When a faucet's side spray opens, water flowing down past this piston must drag a rod down and keep the spout's valve shut. Heights are from the piston's lower edge.

- Barrel: 10 mm bore.
- Rod: 3 mm, with a 5 mm collar at 3 and a 7 mm washer whose top is at 1. The piston is clamped between them.
- Supply of 1.4 to 8.6 bar above; below, a spray that passes water like an opening of 4 to 6.5 mm².
- Pull needed at 8.6 bar: more than 20 N.
- When the spray shuts, the pressures above and below must even out so that the rod can rise.
- Water at 5 to 71 °C.
- 50,000 a year.

The full bore at 8.6 bar is worth 68 N, so the piston must keep 30% of the supply pressure across itself while still feeding the spray. A limp lip would fold away and lose that pull.

I compression mould the cup in EPDM of 70 Shore A. A 2 mm thick hub is clamped on the rod, and a skirt flares from it down to the full 10 mm. The lip is 1.25 mm thick at its lower edge, with an upright rim 0.75 mm high, so water bends it in only slightly. I expect 25 to 31 N, and about 21 N with a small cup and the tightest spray. That margin is thin and must be tested.

A half-round notch of 1 mm radius in the edge stays open always. Through it the pressures even out once the spray is shut. It also lets water back, so the piston is no check valve.

The part in CadQuery (millimetres):

```python
"""Piston cup."""

import cadquery as cq

PLAY = 0.2
PISTON_D = 10
PISTON_H = 3
PISTON_LIP = 1
LIP_BORE, LIP_EDGE = 7.5, 0.75  # a stout lip of 70 Shore A, so that the piston keeps the spout's valve shut at full pressure
ROD_D = 3
BACKING_D = 7


def turned(*corners):
    """Revolves a half section of (diameter, height) corners about z."""
    section = cq.Workplane("XZ").polyline([(d / 2, z) for d, z in corners]).close()
    return section.revolve(360, (0, 0, 0), (0, 1, 0))


lip = PISTON_LIP
# its lip folds in to let water down to the spray
cup = turned((0, lip), (BACKING_D, lip), (LIP_BORE, 0), (PISTON_D, 0), (PISTON_D, LIP_EDGE), (BACKING_D, PISTON_H), (0, PISTON_H))
cup = cup.faces(">Z").workplane(origin=(0, 0, 0)).hole(ROD_D + PLAY)
# a bleed notch evens the pressures when the spray shuts
cup = cup.faces(">Z").workplane(origin=(PISTON_D / 2, 0, 0)).hole(2 * lip)

result = cup
```
